A servo motor's resolver and plugs sit in an open rear end that has to be closed against dust and splashes (IP64), yet opened for service. Design the closure. Datum: the shield's rear face and the axis; stations run rearward.

- The face is a cross, 120 mm across flats, arms 72 wide, notch roots R6.
- It has a register of 99 mm, 3.25 deep, with a firm floor at the notch roots.
- M5 threads, 13 deep, lie at (53, −30) and each quarter turn, seen looking rearward with X to the right and Y up.
- A 1 mm rubber gasket between the faces must end up 0.8 thick, however hard the screws are tightened.
- Inside: the resolver, 52 across, to 11; its plug to 16 at radius 30, with leads out to radius 38 at 13; the motor's other leads round the rim, out to radius 45 and to 6; the turning shaft end, 14 across, to 23.5.
- Room behind: 60 mm.
- Temperature up to 125 °C; knocks from tools.
- Quantity: 8,000 a year.

The gasket's squeeze should not depend on the fitter, so metal has to stop the cover, and at the screws. A spigot of 4.05 mm that bottoms in the 3.25 mm register would leave 0.8 mm for the gasket on paper, but it would meet the register's floor only at the four notch roots, on about 5 mm² each, and the screws pull 19 mm to one side. With 4 kN in each screw, and half of it carried by the gasket, each land would bear 2 kN, or 400 MPa, where A380 yields at about 160: the lands would crush and the gasket would be squeezed further.

So a steel ring of 5.3 x 8 x 0.8 mm goes round each screw between the faces, and the rings alone stop the cover. They press on it with about 150 MPa at 4 kN, even if the gasket carries nothing. The screws are of class 4.8, which yield under the driver at about that load. The spigot, 98.9 mm across, only centres the cover: it stands 3.9 mm from the joint face and ends 0.15 mm short of the register's floor. The gasket's designer is asked to open its screw holes from 5.2 to 8.2 mm for the rings, which leaves 1.6 mm of rubber beside them at the narrowest place. The model below is the cover alone, without rings and gasket.

A die casting in A380 gives plate, dome and spigot in one piece and stands the heat and the knocks. Only the spigot and joint face are turned, and four 5.5 mm holes are drilled.

The plate is 4.2 mm thick and follows the cross. From it a cone rises from 103 to 74 mm across, with a 3.2 mm wall. It is narrow where only the shaft end needs room and wide where the leads run, and the slope serves as draft. Its inner end lies 25.8 mm behind the shield face, 2.3 mm clear of the shaft. The screw heads stand outside the cone on the flat plate.

The part in build123d (millimetres):

```python
"""Cover. Its joint face is z = 0, which lies 0.8 behind the shield's face, and Z points forward, into the shield."""

import functools
import math
from build123d import *

SIDE = 120
ARM = 72
NOTCH_R = 6
HALF = SIDE / 2
FRONT_L, HOUSING_L, REAR_L = 24, 159, 45
HOUSING_AT = -FRONT_L - HOUSING_L
STOCK = 0.5
ROOT_R = 1.5
DRAFT_OUT = 1
DRAFT_IN = 2.5
LEAD = 0.5  # lead-in chamfers
TIE_HOLE = 5.5
COVER_SCREW = (53, -30)
FLANGE_D = 159
REAR_EDGE_R = 4
COVER_REGISTER_D, COVER_BORE = 99, 92
GASKET_GAP = 0.8  # set by a steel ring round each screw
COVER_T, COVER_L, DOME_D, DOME_END_D, DOME_R = 4.2, 28.2, 103, 74, 4
DOME_WALL = 3.2
REAR_BEARING_AT = -218
SPACER_T = 1.5
RESOLVER_AT = REAR_BEARING_AT - 2 * SPACER_T
COLLAR_FROM = 2
COLLAR_T = 2
CLAMP_AT = RESOLVER_AT - COLLAR_FROM - COLLAR_T
CLAMP_SPRING = 0.25  # the ring that clamps the resolver is dished by this much, until its rim lies on the shield's hub, level with the register's floor
HUB_TOP = CLAMP_AT - HOUSING_AT + CLAMP_SPRING
SPIGOT_CLEAR = 0.15
COVER_SPIGOT_L = REAR_L + HUB_TOP - SPIGOT_CLEAR  # ends short of its register's floor, so that the rings alone stop the cover


def lean(depth, angle):
    return abs(depth) * math.tan(math.radians(angle))


def four(point):
    """A point and its three fellows, a quarter turn apart."""
    x, y = point
    return [(x, y), (-y, x), (-x, -y), (y, -x)]


COVER_SCREWS = four(COVER_SCREW)


def outline(corners, plane=Plane.XY):
    """A sketch through corners (u, v), or (u, v, radius) where they are rounded."""
    with BuildSketch(plane) as sketch:
        with BuildLine():
            Polyline([c[:2] for c in corners], close=True)
        make_face()
        for corner in corners:
            if len(corner) > 2:
                fillet(sketch.vertices().sort_by_distance(corner[:2])[0], corner[2])
    return sketch.sketch


def section(*corners):
    """A half section (radius, z), to be revolved about Z."""
    return outline(corners, Plane.XZ)


def all_round(quarter):
    """The rounded corners of one quarter, and the same in the other three."""
    return [(*four(p)[k], r) for k in range(4) for p, r in quarter]


def cross_corners(edge_r, inset=0):
    """The cross-shaped outline of shields and cover."""
    tip, side = HALF - inset, ARM / 2 - inset
    return all_round([((tip, side), edge_r), ((side, side), NOTCH_R + inset), ((side, tip), edge_r)])


def cross(z, *sizes):
    return outline(cross_corners(*sizes), Plane.XY.offset(z))


def from_front(points, z):
    return Locations(*[(x, y, z) for x, y in points])


COVER_SPIGOT_D = COVER_REGISTER_D - 0.1
COVER_CONTOUR = [(COVER_BORE / 2 - 1, COVER_SPIGOT_L + GASKET_GAP), (COVER_SPIGOT_D / 2 - LEAD, COVER_SPIGOT_L + GASKET_GAP), (COVER_SPIGOT_D / 2, COVER_SPIGOT_L + GASKET_GAP - LEAD),
                 (COVER_SPIGOT_D / 2, 0), (FLANGE_D / 2 - 6, 0)]


@functools.cache
def cover_casting():
    """The outer form of the casting, which parts at the joint face, and its core."""
    end = COVER_SPIGOT_L + GASKET_GAP + STOCK
    with BuildPart() as outer:
        extrude(cross(STOCK, REAR_EDGE_R - 0.2, 0.2), COVER_T + STOCK, dir=(0, 0, -1), taper=2 * DRAFT_OUT)
        fillet(outer.edges().group_by(Axis.Z)[0], 1)
        revolve(section((0, -1), (DOME_D / 2 + 0.35, -1), (DOME_D / 2 + 0.35, -COVER_T), (DOME_D / 2, -COVER_T, 0.6), (DOME_END_D / 2, -COVER_L, DOME_R), (0, -COVER_L)), Axis.Z)
        root = COVER_SPIGOT_D / 2 + STOCK + lean(end, DRAFT_IN)
        revolve(section((0, 0), (root + 1, 0), (root + 1, STOCK), (root, STOCK, 0.8), (COVER_SPIGOT_D / 2 + STOCK, end), (0, end)), Axis.Z)
    with BuildPart() as inside:
        slope = (DOME_D - DOME_END_D) / 2 / (COVER_L - COVER_T)
        base, r = DOME_D / 2 - DOME_WALL * math.hypot(1, slope), COVER_BORE / 2 - 0.2
        revolve(section((0, end + 1), (r + 0.9, end + 1), (r, -COVER_T - (base - r) / slope, 5), (base - slope * (COVER_L - COVER_T - DOME_WALL), DOME_WALL - COVER_L, ROOT_R),
                        (0, DOME_WALL - COVER_L)), Axis.Z)
    return outer.part, inside.part


outer, inside = cover_casting()
with BuildPart() as cover:
    add(outer)
    add(inside, mode=Mode.SUBTRACT)
    revolve(section(*COVER_CONTOUR, (COVER_CONTOUR[-1][0], 6), (COVER_CONTOUR[0][0], 6)), Axis.Z, mode=Mode.SUBTRACT)
    with from_front(COVER_SCREWS, 0):
        Hole(TIE_HOLE / 2)

result = cover.part
```
